Design the cover that closes the electronics end of a robot's hip or waist roll drive. The halls are dusty and the cable must be pluggable with the cover on.

- It seats on a flat ring 106 mm across, the datum for heights. A rim of 66.36 mm diameter stands up 6.5 mm from it.
- A 66 mm circuit board lies on that rim, its top at 8.1 mm. Allow 6 mm above it for parts.
- Eight M4 screws on a 97 mm circle clamp the cover. They also clamp a 5 mm pelvis plate on top of it, which has a 71 mm hole round the drive's axis.
- The cable's plug enters from the side, midway between two of the screws and centred at 11 mm height. A bought oval grommet, 24 x 6 mm, closes the opening afterwards.
- Quantity: 150 a year.

The pelvis plate has to bear on something flat, and the board needs height, so the cover becomes a flange with a dome. Both are round, and it is turned from 6061 bar, then drilled and slotted.

The flange is 3 mm thick and as wide as the drive, so the eight screws clamp solid metal. The bore is 66.4 mm and centres on the rim with 0.04 mm of play. With a 1.8 mm wall the dome is 70 mm across and enters the plate's 71 mm hole with 0.5 mm all round.

The roof is 1.5 mm thick and its inside lies at 14.5 mm, which leaves 6.4 mm over the board. The slot spans 8 to 14 mm. Its lower edge is level with the outer face of the pelvis plate, 3 + 5 = 8 mm, so the plate does not block the plug.

CAD program (CadQuery, mm):

```python
"""Rear cover L."""

import cadquery as cq

LEAD_IN = 0.4
CLEARANCE = {2: 2.4, 2.5: 2.9, 3: 3.4, 4: 4.5, 5: 5.5, 6: 6.6, 8: 9}  # ISO 273 medium
COVER_FLANGE, COVER_HEIGHT, COVER_WALL = 3, 16, 1.8
PORT_D, PORT_HEIGHT = 6, 11  # the slot in the rear cover through which the plug reaches its socket

od = 106
rear = (97, 4, 8)  # bolt circle, thread, number of screws
board = (66, 18)  # outside, centre hole
port = (24, 4.5)  # width of the slot, bore of its sleeve

inside = board[0] + 0.4
dome = inside + 2 * COVER_WALL

cover = (
    cq.Workplane("XZ")
    .polyline([
        (inside / 2, LEAD_IN),
        (inside / 2 + LEAD_IN, 0),
        (od / 2 - LEAD_IN, 0),
        (od / 2, LEAD_IN),
        (od / 2, COVER_FLANGE - LEAD_IN),
        (od / 2 - LEAD_IN, COVER_FLANGE),
        (dome / 2, COVER_FLANGE),
        (dome / 2, COVER_HEIGHT - 0.8),
        (dome / 2 - 0.8, COVER_HEIGHT),
        (0, COVER_HEIGHT),
        (0, COVER_HEIGHT - 1.5),
        (inside / 2, COVER_HEIGHT - 1.5),
    ])
    .close()
    .revolve(360, (0, 0, 0), (0, 1, 0))
)

bolt_d, thread, count = rear
screw_holes = (
    cq.Workplane("XY")
    .polarArray(bolt_d / 2, 180 / count, 360, count)
    .circle(CLEARANCE[thread] / 2)
    .extrude(COVER_FLANGE)
)

# from the axis toward +x
port_slot = cq.Workplane("YZ").center(0, PORT_HEIGHT).slot2D(port[0], PORT_D).extrude(od)

result = cover.cut(screw_holes).cut(port_slot)
```
